Wanted: the toothed wheel that drives a rig's crawler track, 40 pieces a year.

- Track chain: pitch 140 mm, bushes 44 mm across, 56 mm of room between its rails. Twelve bushes make one turn of the wheel.
- Hub of the bought final drive: a 290 mm spigot and a flat flange, with eight M16 threads on a 340 mm circle.
- Torque up to 18 kNm, in both directions, at 16 rpm or less.
- It runs in wet rock grit without lubrication, and site fitters must be able to change it with a spanner.

Grit between bush and tooth wears this part out, so hardness decides the material. Plate of 450 HB is hard right through and needs no heat treatment after cutting. The price is difficult drilling, so the wheel has only plain through holes; the threads are in the hub.

Twelve teeth at 140 pitch put the bushes on a radius of 70/sin 15° = 270.5 mm. The pull is 18/0.27 = 67 kN. On one bush, 44 × 40 mm, that is 38 MPa. The seats have a radius of 22.2, 0.2 more than the bush. The teeth end at 288, with corners of 10 radius.

The teeth are steep, to hold the chain. Each seat reaches 60° up from its bottom on either side, and straight flanks go on from there at 30° to the radius through the seat. Without friction, each bush passes only 37% of its pull on to the next, and the slack side has almost nothing to hold. With a single round tip of 16 radius on each tooth, the seats would reach only 26° up, with flanks at 64°, and each bush would pass on 77%. Over half a turn that leaves 0.77⁶ = 0.2 of the tight side's pull, so the slack side would have to hold about 17 kN. If it gave way, the bushes would climb the flanks and the chain would jump under load.

At 40 thick the wheel has 8 mm of room to each rail. The bore is 290.5 for the spigot, and eight 17.5 holes take the bolts.

The part in FreeCAD (millimetres):

```python
"""Track sprocket."""

import math
import FreeCAD as App
import Part
from FreeCAD import Vector

CLEAR = {3: 3.2, 5: 5.5, 6: 6.6, 8: 9, 10: 11, 12: 13.5, 16: 17.5, 20: 22}
TRACK_PITCH = 140
TRACK_TEETH = 12
TRACK_R = TRACK_PITCH / 2 / math.sin(math.pi / TRACK_TEETH)
SPROCKET_CIRCLE = 340
DRIVE_BOLTS = 8
SPROCKET_T = 40


def contour(*discs):
    """The face whose edge runs anticlockwise round discs (x, y, r); without r a corner, with r < 0 a hollow."""
    discs = [(Vector(d[0], d[1], 0), d[2] if len(d) > 2 else 0) for d in discs]
    ahead, spans, edges = discs[1:] + discs[:1], [], []
    for (a, ra), (b, rb) in zip(discs, ahead):
        turn = App.Rotation(Vector(0, 0, 1), -math.degrees(math.acos((ra - rb) / (b - a).Length)))
        out = turn.multVec(b - a)
        out.normalize()
        spans.append((a + out * ra, b + out * rb, out))
    for (start, end, out), (after, _, next_out), (centre, r) in zip(spans, spans[1:] + spans[:1], ahead):
        edges.append(Part.LineSegment(start, end).toShape())
        if r:
            middle = out + next_out
            middle.normalize()
            edges.append(Part.Arc(end, centre + middle * r, after).toShape())
    return Part.Face(Part.Wire(edges))


def sprocket(teeth, r, seat, tip, tip_r, rise):
    """Seats for the bushes on the radius r, the first on +x, which reach `rise` degrees up on both sides, and teeth with straight flanks and two round corners."""
    corner = 180 - rise - math.degrees(math.acos((seat + tip_r - r * math.cos(math.radians(rise))) / (tip - tip_r)))  # angle from the seat to the corner's centre
    return contour(*[(*at, size) for k in range(teeth) for at, size in (
        (spoke(r, 360 * k / teeth), -seat), (spoke(tip - tip_r, 360 * k / teeth + corner), tip_r),
        (spoke(tip - tip_r, 360 * (k + 1) / teeth - corner), tip_r))])


def spoke(r, angle):
    return r * math.cos(math.radians(angle)), r * math.sin(math.radians(angle))


def circle_of(count, d, start=0):
    return [spoke(d / 2, start + 360 * k / count) for k in range(count)]


def pad(face, t, z=0):
    """Extrudes a face from z to z + t."""
    return face.translated(Vector(0, 0, z)).extrude(Vector(0, 0, t))


def holes(points, d):
    return [Part.makeCylinder(d / 2, SPROCKET_T + 2, Vector(x, y, -SPROCKET_T / 2 - 1)) for x, y in points]


wheel = pad(sprocket(TRACK_TEETH, TRACK_R, 22.2, 288, 10, 60), SPROCKET_T, -SPROCKET_T / 2)
wheel = wheel.cut(holes([(0, 0)], 290.5))
wheel = wheel.cut(holes(circle_of(DRIVE_BOLTS, SPROCKET_CIRCLE), CLEAR[16]))

result = wheel
Part.show(result)
```
